Upper half of a climbing robot's suction foot. Datum: foot axis, wall z=0, +x outward; polar positions as radius/angle; mm.

- Sits at z=24 on a base of radius 82 with a 36-radius lobe at x=-90; 3 mm dowels 73.5/45°, 73.5/225°. The base's water channel, radius 51–67, continues upward.
- Glued under z=24: a 3 mm aluminium plate, radius 47.8, that floors the motor room, lets the foot's air into it by sixteen 6 mm holes, and carries the motor and, on a tongue, the heat block.
- Tilt pivots: 7.8 bushes and M5 inserts, y=±80.2, z=32; together 110 N pull, 105 N shear, from a stirrup with legs 24 wide and 3 thick, inner faces y=±81.

Standing on z=40:

- Motor cap, screws 39/57° and every 90°. Motor, 56 across, below it under 90 kPa vacuum; lead seal, 10 bore, 44/192°.
- Regulator at x=-90: flange radius 38, screws on radius 34 at 45°, wet room radius 28; 14-wide brass body hangs below from a 12 neck.
- Pump 55/12°, screws (±10,24), (-14.5,-25.5) in its axes.
- Hood 45/-59°, screws (4,±33.5) in its axes.
- M5 air ports 48/110°, 50/137°.

Heat block 10x24 from z=24, 57/-123°. Wet; twelve yearly.

With this many ways for air and water, printing is the only affordable form without a mould. I use ABS, printed on the joint face and sealed with lacquer.

Opening every ring channel at the joint lets it print upward and close in a gable 6.5 mm high. The same shape gives closed hollows that save weight, with pillars left round the screws. The wall between motor room and hollow is 2.5 mm; at 90 kPa it sees 0.09 x 31.5 / 2.5 = 1.1 MPa.

The regulator's brass body hangs in an open trench and tightens against its own seat, so water pressure stays out of the plastic. Only the trenches for that body and the motor's leads need support.

Each pivot bush sits 3 mm deep in a flat lug ahead of its insert. Half of 110 and 105 N is 76 N on about 71 mm2, or 1.1 MPa on average. The stirrup bears 2.3 mm outside the lug, 7.5 mm from the middle of that area, whose second moment is 750 mm4. So the hole's mouth sees 1.1 + 76 x 7.5 x 5.2 / 750 = 5 MPa, which printed ABS still stands with ease. The heat block's pocket leaves 0.2 to 0.3 mm a side for epoxy.

The model, in FreeCAD:

```python
"""Cup. The half that carries motor, pump and regulator, with the ways for air and water."""

import math
import FreeCAD as App
import Part
from FreeCAD import Vector

PILOT = 2.3
STIRRUP_W = 24
STIRRUP_HALF = 81
PIVOT_Z = 32
PIVOT_D = 8
PIVOT_PLAY = 0.8
PIVOT_PILOT = 3
INSERT_D, INSERT_L = 6, 8
CUP_R = 82
CUP_TOP = 40
CUP_SHOULDER = 14
CUP_JOINT = 24  # the cup is two glued halves, which meet here
LOBE_X, LOBE_R, LOBE_CHIN = -90, 36, 120
LOBE_FLANK = math.degrees(math.acos((CUP_R - LOBE_R) / LOBE_X))  # the way that the straight flank faces
FLAT_Y = STIRRUP_HALF - PIVOT_PLAY
POCKET_R = 31.5
CUP_WALL = 4
RELIEF_R = (69, 78)
RESERVOIR_R = (51, 67)
RESERVOIR_Z = (17, 31)
HOLLOW_R, HOLLOW_Z, HOLLOW_RIB = (34, 45), 37, 15
RIM_HOLLOW_R, RIM_HOLLOW_Z, RIM_HOLLOWS = (70, 78), 35, ((50, 76), (104, 150), (205, 220), (230, 256), (284, 387))  # from angle to angle, between pivots, dowels, screws and regulator
CUP_SLOT_AT, CUP_SLOT = (28, 55), (8, 2, 2)
VENT_AT, TAP_AT, GALLERY_D, GALLERY_Z = (48, 110), (50, 137), 4, 32  # radius and angle of the vent and the sensor's tap, both of which open into the motor room; the vent valve turns 2.6 clear of the cap
LEAD_AT = (44, 192)
LEAD_WAY = (8, 10)
BUNG_HOLE = 10
WET_R, WET_DEEP, WET_FLOOR, WET_DRAIN_X, WET_DRAIN, WET_RIB, WET_RIB_GAP = 28, 4.2, 3.3, -66, (6, 16), (5, 4), 0.3
CAP_EAR_AT = 39
BONNET_R = 38
BONNET_SCREW_R = 34
BODY_W = 14
BODY_BACK = 7
BODY_PLAY = 0.2
SEAT_NECK = 12
FLOOR_SEAL_ROOM = (16, 1.2)
SEAT_Z = CUP_TOP - WET_DEEP - WET_FLOOR
SPRING_PLATE_D = 38
PUMP_ANGLE = 12
PUMP_X = 55
PUMP_SCREWS = ((-10, 24), (10, 24), (-14.5, -25.5))
HOOD_ANGLE = -59
HOOD_X = 45
HOOD_EAR_AT = 33.5
HOOD_EAR = (8, 3)
HOOD_PILOT = 7.5
ESC_ANGLE = -123
ESC_X = 57
HEAT_BLOCK = (10, 24, 20)
HEAT_PLAY = (0.2, 0.3)  # in the cup's pocket, at each drawn side of the block and at each sawn end; the epoxy fills it and seals the reservoir
ORIGIN = Vector(0, 0, 0)
Z = Vector(0, 0, 1)


def polar(radius, angle):
    return radius * math.cos(math.radians(angle)), radius * math.sin(math.radians(angle))


def turned(point, angle, x=0):
    """A point of a part that stands x from the origin and is turned by angle."""
    return polar(math.hypot(point[0] + x, point[1]), angle + math.degrees(math.atan2(point[1], point[0] + x)))


def circle_of(radius, count, first=0):
    return [polar(radius, first + k * 360 / count) for k in range(count)]


def half_section(*points):
    """A closed outline of (radius, z), to revolve about z."""
    corners = [Vector(r, 0, z) for r, z in points]
    return Part.Face(Part.makePolygon(corners + corners[:1]))


def hole(radius, depth, point):
    """A round hole at (x, y), from the cup's top down."""
    return Part.makeCylinder(radius, depth, Vector(point[0], point[1], CUP_TOP - depth))


HOOD_EARS = [(HOOD_EAR[0] / 2, s * HOOD_EAR_AT) for s in (-1, 1)]
CAP_SCREWS = circle_of(CAP_EAR_AT, 4, 45)
BONNET_SCREWS = circle_of(BONNET_SCREW_R, 4, 45)
PIVOT_BUSH_D = PIVOT_D - 0.2


def ring_channel(radii, z):
    """The section of a ring channel from the cup's joint to z; it closes in a gable, so that it prints."""
    (r0, r1), eaves = radii, z - math.copysign(GABLE, z - CUP_JOINT)
    return half_section((r0, CUP_JOINT), (r0, eaves), ((r0 + r1) / 2, z), (r1, eaves), (r1, CUP_JOINT))


PILOT_DEEP = 10
GABLE = 6.5
DOWEL_D = 3
DOWEL_HOLE = 6.5
DOWELS = circle_of(sum(RELIEF_R) / 2, 2, 45)


def cup_outline():
    (x0, y0), (x1, y1) = polar(CUP_R, LOBE_FLANK), polar(LOBE_R, LOBE_FLANK)
    a, b = Vector(x0, -y0, CUP_JOINT), Vector(x0, y0, CUP_JOINT)
    c, d = Vector(LOBE_X + x1, y1, CUP_JOINT), Vector(LOBE_X + x1, -y1, CUP_JOINT)
    return Part.Face(Part.Wire([
        Part.Arc(a, Vector(CUP_R, 0, CUP_JOINT), b).toShape(),
        Part.LineSegment(b, c).toShape(),
        Part.Arc(c, Vector(LOBE_X - LOBE_R, 0, CUP_JOINT), d).toShape(),
        Part.LineSegment(d, a).toShape(),
    ]))


def body_trench(width=BODY_W + 2 * BODY_PLAY):
    """For the regulator's body, its fitting and its tube; a wider one opens toward the lobe's tip."""
    corner = Vector(LOBE_X + BODY_W / 2 + BODY_PLAY - width, -BODY_BACK - BODY_PLAY, 0)
    return Part.makeBox(width, CUP_R, SEAT_Z + BODY_PLAY / 2, corner)  # the seat tightens on the body, not on the print


pilots = [turned(p, PUMP_ANGLE) for p in CAP_SCREWS] + [turned(p, PUMP_ANGLE, PUMP_X) for p in PUMP_SCREWS] + [(LOBE_X + x, y) for x, y in BONNET_SCREWS]

# a closed ring that saves weight, with a pillar round each screw and a rib round each way
hollow = ring_channel(HOLLOW_R, HOLLOW_Z).revolve(ORIGIN, Z, 360)
for point in pilots:
    hollow = hollow.cut(hole(3.5, CUP_TOP, point))
for _, angle in (VENT_AT, TAP_AT, LEAD_AT):
    rib = Part.makeBox(CUP_R, HOLLOW_RIB, CUP_TOP, Vector(0, -HOLLOW_RIB / 2, 0))
    hollow = hollow.cut(rib.rotated(ORIGIN, Z, angle))

cup = cup_outline().extrude(Vector(0, 0, CUP_TOP - CUP_JOINT))
cup = cup.makeFillet(CUP_SHOULDER, [e for e in cup.Edges if e.CenterOfMass.z > CUP_TOP - 0.01])
# regulator's seat
cup = cup.fuse(Part.makeCylinder(BONNET_R, CUP_TOP - CUP_JOINT, Vector(LOBE_X, 0, CUP_JOINT))).removeSplitter()
for y in (FLAT_Y, -FLAT_Y - 10):
    cup = cup.cut(Part.makeBox(2 * STIRRUP_W, 10, CUP_TOP, Vector(-STIRRUP_W, y, CUP_JOINT)))

# pivot lugs, with a lead-in for the stirrup
lug_x = STIRRUP_W / 2 + 1
lugs = Part.Face(Part.makePolygon([Vector(-lug_x, y, z) for y, z in (
    (-FLAT_Y, CUP_JOINT),
    (FLAT_Y, CUP_JOINT),
    (FLAT_Y, CUP_TOP - 1),
    (FLAT_Y - 1, CUP_TOP),
    (-FLAT_Y + 1, CUP_TOP),
    (-FLAT_Y, CUP_TOP - 1),
    (-FLAT_Y, CUP_JOINT),
)]))
cup = cup.fuse(lugs.extrude(Vector(2 * lug_x, 0, 0))).removeSplitter()
chin = half_section((LOBE_CHIN, CUP_JOINT), (LOBE_CHIN + CUP_TOP, CUP_JOINT), (LOBE_CHIN + CUP_TOP, CUP_JOINT + CUP_TOP))
cup = cup.cut(chin.revolve(ORIGIN, Z, 360))

# motor pocket, the reservoir's roof, the galleries to vent and sensor, and the way for the motor's leads
cup = cup.cut(Part.makeCylinder(POCKET_R, CUP_TOP))
cup = cup.cut(ring_channel(RESERVOIR_R, RESERVOIR_Z[1]).revolve(ORIGIN, Z, 360))
cup = cup.cut(hollow)
for start, end in RIM_HOLLOWS:
    rim_hollow = ring_channel(RIM_HOLLOW_R, RIM_HOLLOW_Z).revolve(ORIGIN, Z, end - start)
    cup = cup.cut(rim_hollow.rotated(ORIGIN, Z, start))
for radius, angle in (VENT_AT, TAP_AT):
    cup = cup.cut(Part.makeCylinder(GALLERY_D / 2, radius, Vector(0, 0, GALLERY_Z), Vector(*polar(1, angle), 0)))
    cup = cup.cut(hole(INSERT_D / 2, CUP_TOP - GALLERY_Z + INSERT_D / 2, polar(radius, angle)))  # for the M5 port insert
lead_way = Part.makeBox(LEAD_AT[0], *LEAD_WAY, Vector(0, -LEAD_WAY[0] / 2, CUP_JOINT))
cup = cup.cut(lead_way.rotated(ORIGIN, Z, LEAD_AT[1]))
cup = cup.cut(hole(BUNG_HOLE / 2, CUP_TOP - CUP_JOINT - CUP_WALL, polar(*LEAD_AT)))
heat_x, heat_y = HEAT_BLOCK[0] + 2 * HEAT_PLAY[0], HEAT_BLOCK[1] + 2 * HEAT_PLAY[1]
heat_pocket = Part.makeBox(heat_x, heat_y, CUP_TOP, Vector(ESC_X - heat_x / 2, -heat_y / 2, 0))
cup = cup.cut(heat_pocket.rotated(ORIGIN, Z, ESC_ANGLE))

slot_x, slot_y = CUP_SLOT_AT
slot_r = CUP_SLOT[1] / 2
slot_half = CUP_SLOT[0] / 2 - slot_r
a = Vector(slot_x - slot_half, slot_y - slot_r, CUP_TOP)
b = Vector(slot_x + slot_half, slot_y - slot_r, CUP_TOP)
c = Vector(slot_x + slot_half, slot_y + slot_r, CUP_TOP)
d = Vector(slot_x - slot_half, slot_y + slot_r, CUP_TOP)
slot = Part.Face(Part.Wire([
    Part.LineSegment(a, b).toShape(),
    Part.Arc(b, Vector(slot_x + slot_half + slot_r, slot_y, CUP_TOP), c).toShape(),
    Part.LineSegment(c, d).toShape(),
    Part.Arc(d, Vector(slot_x - slot_half - slot_r, slot_y, CUP_TOP), a).toShape(),
]))
cup = cup.cut(slot.extrude(Vector(0, 0, -CUP_SLOT[2])))

# regulator: wet room, the seat's way through its floor, the body's trench, and the way on to the reservoir
cup = cup.cut(hole(WET_R, WET_DEEP, (LOBE_X, 0)))
cup = cup.cut(hole(FLOOR_SEAL_ROOM[0] / 2, WET_DEEP + FLOOR_SEAL_ROOM[1], (LOBE_X, 0)))
cup = cup.cut(hole(SEAT_NECK / 2 + BODY_PLAY, CUP_TOP, (LOBE_X, 0)))
cup = cup.cut(body_trench())
# ribs that catch the spring plate if the reservoir runs dry under vacuum
rib_at = (SPRING_PLATE_D - WET_RIB[0]) / 2 + 1
wet_rib = Part.makeBox(*WET_RIB, WET_DEEP - WET_RIB_GAP, Vector(rib_at - WET_RIB[0] / 2, -WET_RIB[1] / 2, 0))
wet_ribs = [wet_rib.rotated(ORIGIN, Z, 45 + k * 90).translated(Vector(LOBE_X, 0, CUP_TOP - WET_DEEP)) for k in range(4)]
cup = cup.fuse(wet_ribs).removeSplitter()
drain = Part.makeBox(*WET_DRAIN, CUP_TOP, Vector(WET_DRAIN_X - WET_DRAIN[0] / 2, -WET_DRAIN[1] / 2, 0))
drain = drain.makeFillet(2.5, [e for e in drain.Edges if abs(e.CenterOfMass.z - CUP_TOP / 2) < 0.01])
cup = cup.cut(drain)

for s in (1, -1):
    pivot, inward = Vector(0, s * FLAT_Y, PIVOT_Z), Vector(0, -s, 0)
    cup = cup.cut(Part.makeCylinder(PIVOT_BUSH_D / 2 + 0.05, PIVOT_PILOT, pivot, inward))
    cup = cup.cut(Part.makeCylinder(INSERT_D / 2, PIVOT_PILOT + INSERT_L + 2, pivot, inward))
for x, y in DOWELS:
    cup = cup.cut(Part.makeCylinder(DOWEL_D / 2 + 0.1, DOWEL_HOLE, Vector(x, y, CUP_JOINT)))
for point in pilots:
    cup = cup.cut(hole(PILOT / 2, PILOT_DEEP, point))
for ear in HOOD_EARS:
    cup = cup.cut(hole(PILOT / 2, HOOD_PILOT, turned(ear, HOOD_ANGLE, HOOD_X)))

result = cup.removeSplitter()
Part.show(result)
```
